- Shares one air supply among five soft fingers, each with a fill valve and a vent valve.
- Pressure: 1.4 bar in use, 1.5 at most.
- Datum: centre of the valve face; x across, y along the row.
- Five valve pairs at y = 0, ±10 and ±20. Fill valves point to -x, vent valves to +x.
- Each valve has face-sealed ports 4.5 mm (finger side) and 9.5 mm (supply or exhaust) from the centre line. Its M1.6 x 10 screws lie 2.2 and 13.5 mm out, 2.4 mm to either side of its axis (the inner one toward +y on a vent valve, toward -y on a fill valve), and pass 6.5 mm of valve body.
- Five outlets toward +x take M5 fittings with 7 mm hexagons and 4 mm studs. A regulator and a relief valve have the same stud.
- Tray: 2 mm sheet with two 4.5 mm holes at y = ±29, for M4 x 10 screws from below.
- Build rate: ten a year.

The valves seal on their own gaskets, so they need a flat face and clean threads. Milled 6061-T6 gives both, and ten a year justify no casting.

The block is 35 x 66 x 15 mm. A 4.2 mm supply gallery runs its whole length, 9.5 mm from the centre line. Regulator and relief valve screw into its two ends, so it needs no plugs. Five 2.5 mm cross galleries are drilled in from the outlets and stop 1.9 mm short of it. Each joins one finger's two valves.

The 3.5 mm exhaust gallery has to cross all five, so it lies higher, at 10.5 mm above the base against 5 mm. That leaves 1.65 mm of metal over the outlets' drillings. It is open at both ends.

Valve ports are 1.5 mm, drilled straight down. The M1.6 holes are 5.5 mm deep for the 3.5 mm of screw that enters. Two M4 threads go through the block for the tray's screws.

The model, in build123d:

```python
"""Manifold. One supply gallery feeds five fill valves; each digit's cross gallery leads to its outlet and its vent valve.
The origin is the centre of the base, so the brief's datum, the centre of the valve face, lies at z = 15.
The hand's sizes, from ROOT to DIGITS, serve here only to count the five digits."""

from build123d import *

UP = (Align.CENTER, Align.CENTER, Align.MIN)
DOWN = (Align.CENTER, Align.CENTER, Align.MAX)
SIDES = (1, -1)
ROOT = 12  # length in the socket
SHORT, MEDIUM, LONG = 63, 75, 85  # free lengths
BAND_X, BAND_Y = 1, 6
BAND_Z = 88
MOUTH_Z = BAND_Z + ROOT
FINGER_PITCH, FINGER_FAN = 20, 3  # half-way down the sockets
THUMB_MOUTH = (41, -13, 55)
THUMB_SPLAY, THUMB_SWING, THUMB_ROLL = 47, -25, -12


def finger_place(step):
    """A finger's socket, so many pitches from the middle of the band."""
    return Pos(BAND_X + step * FINGER_PITCH, BAND_Y, MOUTH_Z - ROOT / 2) * Rot(0, step * FINGER_FAN, 0) * Pos(0, 0, ROOT / 2)


THUMB = Pos(THUMB_MOUTH) * Rot(0, 0, THUMB_SWING) * Rot(0, THUMB_SPLAY, 0) * Rot(0, 0, THUMB_ROLL)
DIGITS = {  # socket, free length, full curl
    "thumb": (THUMB, SHORT, 90),
    "index": (finger_place(1.5), MEDIUM, 150),
    "middle": (finger_place(0.5), LONG, 150),
    "ring": (finger_place(-0.5), MEDIUM, 150),
    "little": (finger_place(-1.5), SHORT, 120),
}
BLOCK_W, BLOCK_L, BLOCK_H, BLOCK_EDGE = 35, 66, 15, 0.3
VALVE_PITCH = 10
STATIONS = [(k - 2) * VALVE_PITCH for k in range(len(DIGITS))]
WORK_PORT, OUTER_PORT, PORT_D = 4.5, 9.5, 1.5  # the outer port is the fill valve's supply and the vent valve's exhaust
GALLERY_Z, SUPPLY_D, WORK_D, EXHAUST_Z, EXHAUST_D = 5, 4.2, 2.5, 10.5, 3.5
WORK_END = -5.5
FITTING_D, FITTING_THREAD, FITTING_DRILL = 5, 5.5, 8  # M5 pneumatic ports
VALVE_SCREWS = [(2.2, 2.4), (13.5, -2.4)]
VALVE_SCREW_D, VALVE_TAP_DRILL, VALVE_THREAD, VALVE_DRILL = 1.6, 1.25, 4.5, 5.5
BLOCK_SCREWS = [(0, y * 29) for y in SIDES]
BLOCK_SCREW_D = 4
VALVE_PLACES = {job: [Pos(0, y, BLOCK_H) * Rot(0, 0, turn) for y in STATIONS] for job, turn in (("fill", 180), ("vent", 0))}
VALVE_SCREW_PLACES = [place * Pos(point) for places in VALVE_PLACES.values() for place in places for point in VALVE_SCREWS]
OUTLETS = [Pos(BLOCK_W / 2, y, GALLERY_Z) * Rot(0, 90, 0) for y in STATIONS]
SUPPLY_PORTS = [Pos(-OUTER_PORT, side * BLOCK_L / 2, GALLERY_Z) * Rot(-side * 90, 0, 0) for side in SIDES]
VALVE_PORTS = [(x, y, z) for y in STATIONS for x, z in ((-OUTER_PORT, GALLERY_Z), (-WORK_PORT, GALLERY_Z), (WORK_PORT, GALLERY_Z), (OUTER_PORT, EXHAUST_Z))]

with BuildPart() as block:
    Box(BLOCK_W, BLOCK_L, BLOCK_H, align=UP)
    chamfer(block.edges().group_by(Axis.Z)[-1], BLOCK_EDGE)
    for x, z, d in ((-OUTER_PORT, GALLERY_Z, SUPPLY_D), (OUTER_PORT, EXHAUST_Z, EXHAUST_D)):
        with Locations((x, 0, z)):
            Cylinder(d / 2, BLOCK_L, rotation=(90, 0, 0), mode=Mode.SUBTRACT)
    with Locations(*OUTLETS):
        Cylinder(WORK_D / 2, BLOCK_W / 2 - WORK_END, align=DOWN, mode=Mode.SUBTRACT)
        Cylinder(SUPPLY_D / 2, FITTING_DRILL, align=DOWN, mode=Mode.SUBTRACT)
    with Locations(*OUTLETS, *SUPPLY_PORTS):
        Cylinder(FITTING_D / 2, FITTING_THREAD, align=DOWN, mode=Mode.SUBTRACT)
    for x, y, z in VALVE_PORTS:
        with Locations((x, y, z)):
            Cylinder(PORT_D / 2, BLOCK_H - z, align=UP, mode=Mode.SUBTRACT)
    with Locations(*VALVE_SCREW_PLACES):
        Cylinder(VALVE_SCREW_D / 2, VALVE_THREAD, align=DOWN, mode=Mode.SUBTRACT)
        Cylinder(VALVE_TAP_DRILL / 2, VALVE_DRILL, align=DOWN, mode=Mode.SUBTRACT)
    with Locations(*BLOCK_SCREWS):
        Cylinder(BLOCK_SCREW_D / 2, BLOCK_H, align=UP, mode=Mode.SUBTRACT)

result = block.part
```
